The motor of a robot joint drives three gears through one toothed shaft, which is the part wanted here. Heights z are from the reducer's back; its face is at z = 125.

1. Gears: 32 teeth, module 3, 20°, profile shift −0.6, tips 98 mm, centres 63 mm from the axis, z = 106.5 to 119.5. The ratio is 3.2.
2. Motor coupling: seats at z = 156.5, with a 35 mm bore that centres the top 12 mm, and four M6 screws on a 22 mm circle. The motor's bearings carry the part.
3. It is lowered between the gears with the motor, out of sight.
4. Below the gears a 50 mm bore is free down to z = 75.
5. Torque: 24.5 N m rated, up to 122 N m in a stop, both ways.
6. 2,000 a year, running in grease.

The ratio asks for 10 teeth, which would be undercut without a profile shift of at least (17 − 10)/17 = 0.41. The shift is +0.6, which also cancels the gears' −0.6 and keeps the 63 mm centres.

The gears leave a 28 mm opening between their tips. The pinion's end is coned at 45° to 25 mm, below its tooth roots, so it drops into the opening and centres itself before the teeth meet.

The 35 mm shank is thicker than the roots, so the tooth gaps must run out into it. They follow a 70 mm hob and end at about z = 142, which leaves 13 mm of unbroken round for the coupling.

It is turned from 16MnCr5 bar, hobbed, carburised on the teeth and ground on the shank between centres. The four M6 screws hold about 106 N m by friction, 13% under the stop's 122, so with screws alone the part could slip in its coupling. Its top face therefore has two holes, reamed 10 mm deep after the quench, for hardened 6 mm dowel pins, opposite each other on the 22 mm circle and midway between screws. The pins carry the 122 N m even without friction, at 5.5 kN or about 200 N/mm² of shear each. The coupling's designer is asked for two reamed 6 mm holes to match, also 10 mm deep.

The part in CadQuery (millimetres):

```python
"""Input pinion."""

import math
import cadquery as cq

PRESSURE_ANGLE = 20
MODULE = 3
PINION_TEETH = 10
SHIFT = 0.6  # profile shift: plus on the pinion, minus on the gears
BACKLASH = 0.06  # off each wheel's teeth; it outlasts the quench
HOB_D = 70  # leaves the curved run-outs in the pinion's shank
HOB_DEPTH = 1.25  # modules under the pitch line
HOB_CORNER = 0.2  # modules
EDGE = 1  # outside chamfers and large lead-ins
LEAD = 0.5  # small lead-ins
RELIEF_DEPTH = 0.3
DRILL_POINT = 140
SINK = {6: 6.6, 10: 11, 12: 12.6, 14: 14.8, 16: 17}  # countersink of each thread
PITCH = {6: 1, 10: 1.5, 12: 1.75, 14: 2, 16: 2}
PINION_TIP_D = 39
PINION_Z = 96.5
PINION_LEAD = 7  # a cone down past the roots, which finds the three gears blind
PINION_SHOULDER_Z = 120.5
SHANK_Z = 125
SHANK_D = 35  # h6 pilot for the motor's coupling
SHANK_RELIEF_Z = PINION_SHOULDER_Z + (PINION_TIP_D - SHANK_D) / 2
RUN_OUT_Z = 125  # the hob leaves full depth here
PINION_TOP = 156.5
PINION_BOLT_R = 11
PINION_BOLTS = 4
PINION_THREAD = 6
PINION_THREAD_L = 9
PINION_DRILL_L = 12
DOWEL_D = 6  # two hardened pins carry the torque of a stop, for which the screws' friction is 13% short
DOWEL_L = 10
DOWEL_DRILL_D = 5.8
PINION_CENTRE_D = 6.7  # centre holes DIN 332 A 3.15
CENTRE_PILOT_D = 3.15
CENTRE_PILOT_L = 7


def polar(radius, angle):
    return (radius * math.cos(math.radians(angle)), radius * math.sin(math.radians(angle)))


def turned(point, angle):
    return polar(math.hypot(*point), math.degrees(math.atan2(point[1], point[0])) + angle)


PINION_BOLT_AT = [polar(PINION_BOLT_R, 360 * k / PINION_BOLTS) for k in range(PINION_BOLTS)]
DOWEL_AT = [polar(PINION_BOLT_R, 180 / PINION_BOLTS + half) for half in (0, 180)]  # midway between screws


def revolved(points):
    """A half section of (radius, z) points, revolved about z."""
    return cq.Workplane("XZ").polyline(points).close().revolve(360, (0, 0, 0), (0, 1, 0))


def point_of(diameter, angle=DRILL_POINT):
    """The length of a drill's or countersink's cone."""
    return diameter / 2 / math.tan(math.radians(angle / 2))


def blind_hole(steps, mouth):
    """A hole down from z = 0: steps of (diameter, depth), a countersunk mouth and the drill's point."""
    points, top = [(0, 0), (mouth / 2, 0)], (mouth - steps[0][0]) / 2
    for diameter, depth in steps:
        points += [(diameter / 2, -top), (diameter / 2, -depth)]
        top = depth
    return revolved([*points, (0, -top - point_of(steps[-1][0]))])


def tapped(thread, length, drilled):
    return [(thread, length), (thread - PITCH[thread], drilled)]


def gap_points(module, teeth, shift, backlash, top, count=12):
    """One flank of a tooth gap as the hob generates it, from the root's middle on +x out to the radius top."""
    alpha, pitch_r, corner = math.radians(PRESSURE_ANGLE), module * teeth / 2, HOB_CORNER * module
    x0 = pitch_r + (shift - HOB_DEPTH) * module + corner  # the centre of the hob tooth's corner
    y0 = math.pi * module / 4 + backlash / 2 - (HOB_DEPTH * module - corner) * math.tan(alpha) - corner / math.cos(alpha)
    hob = [(x0 - corner, y0 * k / 20, math.pi / 2) for k in range(20)]
    hob += [(x0 - corner * math.sin(a), y0 + corner * math.cos(a), a) for a in (math.pi / 2 + (alpha - math.pi / 2) * k / 60 for k in range(61))]
    hob += [(hob[-1][0] + module * k / 100, hob[-1][1] + module * k / 100 * math.tan(alpha), alpha) for k in range(1, 400)]
    fine, run = [], [0]
    for x, y, lean in hob:  # each point of the hob cuts when its normal passes through the pitch point
        slide = (pitch_r - x) / math.tan(lean)
        fine.append(turned((x, slide), math.degrees((y - slide) / pitch_r)))
        if len(fine) > 1:
            run.append(run[-1] + math.dist(*fine[-2:]))
        if math.hypot(*fine[-1]) > top:
            break
    spots = [(min(sum(r <= s for r in run), len(run) - 1), s) for s in (run[-1] * k / count for k in range(count + 1))]  # evenly spaced
    return [tuple(b + (a - b) * (run[i] - s) / (run[i] - run[i - 1]) for a, b in zip(fine[i - 1], fine[i])) for i, s in spots]


def tooth_gap(module, teeth, shift, backlash, tip_d, z):
    """The outline at height z of a tooth gap about +x, open to beyond the tips."""
    flank = gap_points(module, teeth, shift, backlash, tip_d / 2 + 0.05 * module)
    points, (x, y) = [(u, -v) for u, v in flank[:0:-1]] + flank, flank[-1]
    return (
        cq.Workplane("XY", origin=(0, 0, z))
        .spline(points, parameters=list(range(len(points))))
        .lineTo(tip_d / 2 + module, y)
        .lineTo(tip_d / 2 + module, -y)
        .close()
    )


def run_out_shift(along):
    """The pinion's profile shift so far up its run-out, where the round hob cuts less and less deep."""
    return SHIFT + (HOB_D / 2 - math.sqrt(HOB_D**2 / 4 - along**2)) / MODULE


RUN_OUT_DEPTH = SHANK_D / 2 - MODULE * (PINION_TEETH / 2 + SHIFT - HOB_DEPTH)
RUN_OUT_L = math.sqrt(RUN_OUT_DEPTH * (HOB_D - RUN_OUT_DEPTH))


def pinion_section():
    tip, shank, relief = PINION_TIP_D / 2, SHANK_D / 2, SHANK_D / 2 - RELIEF_DEPTH
    return [(tip - PINION_LEAD, PINION_Z), (tip, PINION_Z + PINION_LEAD), (tip, PINION_SHOULDER_Z), (shank, SHANK_RELIEF_Z),
            (relief, SHANK_RELIEF_Z), (relief, SHANK_Z), (shank, SHANK_Z), (shank, PINION_TOP - EDGE), (shank - EDGE, PINION_TOP)]


pilot = CENTRE_PILOT_D / 2
centre_hole = [(PINION_CENTRE_D / 2, 0), (pilot, point_of(PINION_CENTRE_D - CENTRE_PILOT_D, 60)), (pilot, CENTRE_PILOT_L), (0, CENTRE_PILOT_L + point_of(CENTRE_PILOT_D))]

outlines = [
    tooth_gap(MODULE, PINION_TEETH, run_out_shift(along), BACKLASH, PINION_TIP_D, RUN_OUT_Z + along)
    for along in [(RUN_OUT_L + LEAD) * k / 6 for k in range(7)]
]
run_out = cq.Solid.makeLoft([outline.val() for outline in outlines])
gap = outlines[0].extrude(-(RUN_OUT_Z - PINION_Z + EDGE)).union(cq.Workplane(obj=run_out))

pinion = revolved([*[(r, PINION_Z + deep) for r, deep in centre_hole[::-1]], *pinion_section(), *[(r, PINION_TOP - deep) for r, deep in centre_hole]])
for k in range(PINION_TEETH):
    pinion = pinion.cut(gap.rotate((0, 0, 0), (0, 0, 1), (180 + 360 * k) / PINION_TEETH))

bolt_hole = blind_hole(tapped(PINION_THREAD, PINION_THREAD_L, PINION_DRILL_L), SINK[PINION_THREAD])
for x, y in PINION_BOLT_AT:
    pinion = pinion.cut(bolt_hole.translate((x, y, PINION_TOP)))

dowel_hole = blind_hole([(DOWEL_D, DOWEL_L), (DOWEL_DRILL_D, PINION_DRILL_L)], DOWEL_D + LEAD)
for x, y in DOWEL_AT:
    pinion = pinion.cut(dowel_hole.translate((x, y, PINION_TOP)))

result = pinion
```
